We need the toothed sheet for a two-phase stepper rotor with 1.8 degree full steps. 2.64 million are used a year.

Sheets form four segments, each 11.5 mm long, on one shaft. The stator bore is 35 mm, its tooth gaps are 1.4 mm wide and 0.8 mm deep, and the finished rotor is ground to leave 0.08 mm all round. The shaft's core is 9 mm and knurled; segments are pressed on to it and bonded. Ring magnets, 33 mm outside and 9.4 mm inside, lie against the segments.

Neighbouring segments of opposite polarity must stand half a tooth apart. The press must be able to hold a segment at the right angle. One tool for all four segments is wanted. Top speed 3000 rpm.

Two phases make four full steps per tooth, so 360 / (4 × 1.8) gives 50 teeth. That number also solves the offset: a quarter turn is 12.5 teeth, so the same sheet, turned 90 degrees, stands half a tooth off. One progressive die serves all segments.

The sheet is M400-50A, 0.5 mm thick, 22 to a segment plus an end sheet from the same die. Its outside is 34.84 mm after grinding. The tooth gaps copy the stator's 1.4 × 0.8 mm and leave teeth about 0.8 mm wide; their roots lie on 33.2 mm, just outside the magnets.

The 8.94 mm bore presses on to the 9 mm knurl. Two 2.5 mm holes, 11 mm either side of the axis, take the press's pins and set the angle. Four half-sheared pegs of 2 mm, 0.25 mm high, lock each sheet in the next, so a segment is handled as one piece.

CAD program (CadQuery, mm):

```python
"""Rotor lamination."""

import cadquery as cq

SHEET = 0.5
BORE_D = 35
AIR_GAP = 0.08
ROTOR_D = BORE_D - 2 * AIR_GAP
ROTOR_TEETH, ROTOR_GAP_W, ROTOR_GAP_H, ROTOR_BORE = 50, 1.4, 0.8, 8.94
LOCK_D, LOCK_H = 2, 0.25  # half-sheared pegs that lock each sheet in the next
ROTOR_LOCKS = [(x * 8, y * 8) for x in (1, -1) for y in (1, -1)]
INDEX_HOLES, INDEX_D = [(x * 11, 0) for x in (1, -1)], 2.5  # for the two pins of the ram that presses a segment on

root = ROTOR_D / 2 - ROTOR_GAP_H + ROTOR_GAP_W / 2
tip = ROTOR_D / 2 + 0.3

gaps = (
    cq.Workplane("XY")
    .polarArray((root + tip) / 2, 180 / ROTOR_TEETH, 360, ROTOR_TEETH)
    .slot2D(tip - root + ROTOR_GAP_W, ROTOR_GAP_W)
    .extrude(SHEET)
)
index_holes = cq.Workplane("XY").pushPoints(INDEX_HOLES).circle(INDEX_D / 2).extrude(SHEET)
locks = cq.Workplane("XY").pushPoints(ROTOR_LOCKS).circle(LOCK_D / 2).extrude(LOCK_H)

result = (
    cq.Workplane("XY")
    .circle(ROTOR_D / 2)
    .circle(ROTOR_BORE / 2)
    .extrude(SHEET)
    .cut(gaps)
    .cut(index_holes)
    .cut(locks)
    .union(locks.translate((0, 0, SHEET)))
)
```
